Design the removable deck panel over the drive and controls of a small towing vehicle. A fitter lifts it off by hand with the control console hanging from it.

Measure from the nose tip on the centre line: y to the rear, z from the floor. The panel rests at z 280 and must end flush with the deck at 283. At the front it drops into a pocket with a 14 mm ledge. The pocket's rim is an arc of radius 270.5 with its tip at y 74.5, then corners of radius 105.5 about x ±95. The rim stops at y 188; from there back the pocket is open to the body's sides at x ±200. Behind that it lies on wall flanges from x ±176 to ±200, with M4 threads at x ±184 and y 320, 530 and 735. The next panel starts at y 760.5.

The console is a dish bonded underneath by an 8 mm lip. Its mouth follows the panel's edge 33 mm further in and ends at y 295 with 12 mm corners.

Carts pass 17 mm above the deck, so nothing may stand proud. 120 a year, indoors.

One person lifts this panel with the console on it, so weight settles the material. The plate has about 0.207 m² of area. At 3 mm that is 1.7 kg in aluminium and 4.9 kg in steel. I take 6061-T6, cut by laser, with the edges broken by a router and a powder coat on top.

The outline leaves 0.5 mm to the pocket's rim and ends at y 759.5, for a 1 mm seam to the next panel. The opening matches the console's mouth, so the dish runs into the deck without a step and its lip has the full 8 mm to bond to.

Six countersunk M4 screws hold it, all along the flanks. The countersinks are 9 mm wide and 2.25 deep, so the heads lie flush and 0.75 mm of straight hole remains. The front edge has no screws: it lies on the ledge, located by the rim.

The part in CadQuery (millimetres):

```python
"""Front cover."""

import math
import cadquery as cq

HALF = 200  # half the body's width
TOP = 280  # top of the chassis
COVER_T = 3
DECK = TOP + COVER_T
SEAM = 1  # between two covers
BULKHEAD_Y = (604, 760, 1128)  # behind the drive, the electrics and the batteries
COVER_SCREW_X = 184
COVER_SCREW_Y = ((320, 530, 735), (785, 1103), (1153, 1440))  # front cover, battery lid, rear cover
COVER_Y, COVER_R, COVER_CORNER_R = 75, 270, 105  # the deck cover's round front
CONSOLE_RIM = 33
CONSOLE_Y = 295
CLEAR = {3: 3.4, 4: 4.5, 5: 5.5, 6: 6.6, 8: 9, 10: 11, 12: 13.5}  # clearance holes
SINK = {4: 9, 5: 11.2, 6: 13.5}  # countersinks for ISO 10642
SIDES = (1, -1)  # left, right


def polar(r, angle):
    return r * math.cos(math.radians(angle)), r * math.sin(math.radians(angle))


def arch(tip, radius, corner, rear, inset=0):
    """The plan of a round front: a large arc, two corners and the flanks back to rear."""
    cx, big = HALF - corner, radius - inset
    angle = math.degrees(math.asin(cx / (radius - corner)))
    cy = tip + radius - (radius - corner) * math.cos(math.radians(angle))
    x, y = polar(big, angle - 90)
    mx, my = polar(corner - inset, (angle - 90) / 2)
    side, y = HALF - inset, y + tip + radius
    return (
        cq.Workplane("XY", origin=(0, 0, TOP))
        .moveTo(-side, rear)
        .lineTo(-side, cy)
        .threePointArc((-cx - mx, cy + my), (-x, y))
        .threePointArc((0, tip + inset), (x, y))
        .threePointArc((cx + mx, cy + my), (side, cy))
        .lineTo(side, rear)
        .close()
    )


def cover_plan(rear, inset=0):
    return arch(COVER_Y, COVER_R, COVER_CORNER_R, rear, inset)


def cover_screws(k):
    return [(side * COVER_SCREW_X, y) for side in SIDES for y in COVER_SCREW_Y[k]]


console = (
    cover_plan(CONSOLE_Y, CONSOLE_RIM)
    .extrude(COVER_T)
    .edges("|Z")
    .edges(">Y")
    .fillet(12)
)

result = (
    cover_plan(BULKHEAD_Y[1] - SEAM / 2)
    .extrude(COVER_T)
    .cut(console)
    .copyWorkplane(cq.Workplane("XY", origin=(0, 0, DECK)))
    .pushPoints(cover_screws(0))
    .cskHole(CLEAR[4], SINK[4], 90)
)
```
